At each end of a servomotor's stator stack, an insulator must carry the wire round twelve teeth. The same piece serves both ends.

Datum: stack face at z = 0, shaft axis at the centre, angles from +x.
- Teeth 6.8 mm wide at 15° and every 30°; slots from 28 to 38 mm out, with 2.5 mm mouths; stack bore 54.
- Two 2.5 mm holes in the stack, on an 84 circle at 0° and 180°.
- Slot films stand 3.7 mm out of the stack and must pass through.
- Each coil has 90 turns of 0.5 mm wire and builds 4.2 mm high over the tooth's end.
- The rotor, 52.6 across, turns in the bore.
- Surrounding room: 81.4 across and 9.5 mm high; beside the stack, bays 27 wide reach 43.8 mm from the axis at 0° and 180°.
- 600 V link, winding up to 155 °C, resin impregnation.
- 40,000 a year.

The former must insulate, stay stiff under wire tension and survive 155 °C and the resin's cure. PPS with 40% glass does all three, and it moulds crisply in thin walls.

A 2.5 mm base covers the stack's end, with the slots cut through for the films. Over each tooth stands a saddle 2.4 mm high, so the wire crosses the tooth 4.9 mm above the iron, higher than the films' ends at 3.7. The saddle is 6.7 mm wide on the 6.8 mm tooth, and its two long top edges are rounded to 1 mm. Over sharp edges, taut wire can damage its enamel; beside a saddle only 5 mm wide, it would press on films' ends with 0.9 mm of air behind them. Here the saddle's flanks back the films right to their ends, as the rounding starts higher, at 3.9 mm. Cheeks 1.1 mm thick at the bore and a ring wall outside keep the turns in. Both end at 9.1 mm, level with the finished coil. The ring wall ties all twelve places into one piece, which goes on in one move.

Two pegs of 2.2 mm in 2.5 mm holes set the angle. The 0.3 mm of play leaves room for shrinkage to vary over an 84 mm span. The pegs stand on small lugs outside the wall, which fit the bays. The saddles are cored from below to avoid thick sections.

The part in CadQuery (millimetres):

```python
"""Coil former. A ring wall carries the twelve teeth; two pegs locate it on the stack."""

from math import cos, radians, sin, tan
import cadquery as cq

LEAD_IN = 0.5
TEETH = 12
BORE_D = 54
TOOTH_W = 6.8
SHOE = 28
YOKE = 38
SLOT_MOUTH = 2.5
SLOT_R = 0.75
TOOTH_ANGLE = 180 / TEETH
FORMER_D, FORMER_T, FORMER_DRAFT, CHEEK_T, CHEEK_W, PEG_PCD, PEG_D, PEG_L = 80.8, 2.5, 0.6, 1.1, 10, 84, 2.5, 3
PEG_PLAY = 0.3  # in the stack's holes: room for the former's shrinkage to vary
CUFF = 1.2
COIL_END = 4.2
COIL_R = 1.2
SADDLE_H, SADDLE_W, SADDLE_R = CUFF + COIL_R, 6.7, 1  # wide enough to back the slot films' ends


def level(z):
    """A plane across the piece, facing up z."""
    return cq.Workplane("XY", origin=(0, 0, z))


def pin(d, start, end, draft):
    """A tapered pin or hole along z, d across at start."""
    tip = d / 2 - abs(end - start) * tan(radians(draft))
    return (
        cq.Workplane("XZ")
        .polyline([(0, start), (d / 2, start), (tip, end), (0, end)])
        .close()
        .revolve(360, (0, 0, 0), (0, 1, 0))
    )


def ring_of(body, start=0):
    """Twelve copies of a body about z, the first turned by start."""
    copies = [body.val().rotate(cq.Vector(0, 0, 0), cq.Vector(0, 0, 1), start + 360 / TEETH * k) for k in range(TEETH)]
    return cq.Workplane(obj=cq.Compound.makeCompound(copies))


def beside_tooth(u, v):
    """A point of the slot on +x: u along the tooth above it, v from that tooth's middle."""
    a = radians(TOOTH_ANGLE)
    return (u * cos(a) + v * sin(a), u * sin(a) - v * cos(a))


def slot_points():
    """Half a slot as (x, y, radius), from the bore to the middle of the slot's bottom."""
    lip = beside_tooth(SHOE, (SHOE * sin(radians(TOOTH_ANGLE)) - SLOT_MOUTH / 2) / cos(radians(TOOTH_ANGLE)))
    return [
        (BORE_D / 2 - 1.5, SLOT_MOUTH / 2, 0),
        (*lip, 0.3),
        (*beside_tooth(SHOE, TOOTH_W / 2), SLOT_R),
        (*beside_tooth(YOKE, TOOTH_W / 2), SLOT_R),
        (YOKE / cos(radians(TOOTH_ANGLE)), 0, SLOT_R),
    ]


def slot_outline():
    half = slot_points()
    corners = half + [(x, -y, r) for x, y, r in half[-2::-1]]
    points = [c[:2] for c in corners[::-1]]
    slot = cq.Sketch().polygon(points + points[:1])
    for x, y, r in corners:
        if r:
            slot = slot.reset().vertices(cq.selectors.NearestToPointSelector((x, y, 0))).fillet(r)
    return slot.reset()


def saddles():
    """One over each tooth, with its long top edges rounded for the wire."""
    top_w = SADDLE_W - 2 * SADDLE_H * tan(radians(FORMER_DRAFT))
    body = (
        cq.Workplane("YZ", origin=(SHOE - 0.5, 0, 0))
        .polyline([
            (-SADDLE_W / 2, FORMER_T),
            (SADDLE_W / 2, FORMER_T),
            (top_w / 2, FORMER_T + SADDLE_H),
            (-top_w / 2, FORMER_T + SADDLE_H),
        ])
        .close()
        .extrude(YOKE - SHOE + 1)
        .edges("|X and >Z")
        .fillet(SADDLE_R)
    )
    return ring_of(body, TOOTH_ANGLE)


height, r = FORMER_T + SADDLE_H + COIL_END, FORMER_D / 2

former = level(0).circle(r).extrude(height, taper=FORMER_DRAFT)
former = former.cut(
    level(FORMER_T)
    .polygon(TEETH, 2 * (YOKE + 0.05) / cos(radians(TOOTH_ANGLE)))
    .extrude(height - FORMER_T, taper=-FORMER_DRAFT)
)
former = former.cut(pin(BORE_D - 0.1, FORMER_T, 0, FORMER_DRAFT))
former = former.cut(ring_of(level(0).placeSketch(slot_outline()).extrude(FORMER_T, taper=-FORMER_DRAFT)))
former = former.union(saddles())  # under the coil ends

# cheeks that keep the turns in
former = former.union(
    level(FORMER_T)
    .polarArray(BORE_D / 2 - 0.05 + CHEEK_T / 2, TOOTH_ANGLE, 360, TEETH)
    .rect(CHEEK_T, CHEEK_W)
    .extrude(height - FORMER_T, taper=FORMER_DRAFT)
)

# the saddles are cored from below
former = former.cut(
    level(0)
    .polarArray((SHOE + YOKE) / 2 + 0.5, TOOTH_ANGLE, 360, TEETH)
    .slot2D(YOKE - SHOE - 1.5, SADDLE_W - 2.6)
    .extrude(FORMER_T + SADDLE_H - 1.5, taper=2)
)

# lugs for the pegs
former = former.union(
    level(0)
    .polarArray((PEG_PCD + FORMER_D) / 4 + 0.4, 0, 360, 2)
    .rect((PEG_PCD - FORMER_D) / 2 + 1.8, 3 * PEG_D)
    .extrude(FORMER_T, taper=FORMER_DRAFT)
)

peg = pin(PEG_D - PEG_PLAY, 0, -PEG_L, 1).faces("<Z").edges().fillet(LEAD_IN)
for x in (PEG_PCD / 2, -PEG_PCD / 2):
    former = former.union(peg.translate((x, 0, 0)))

result = former
```
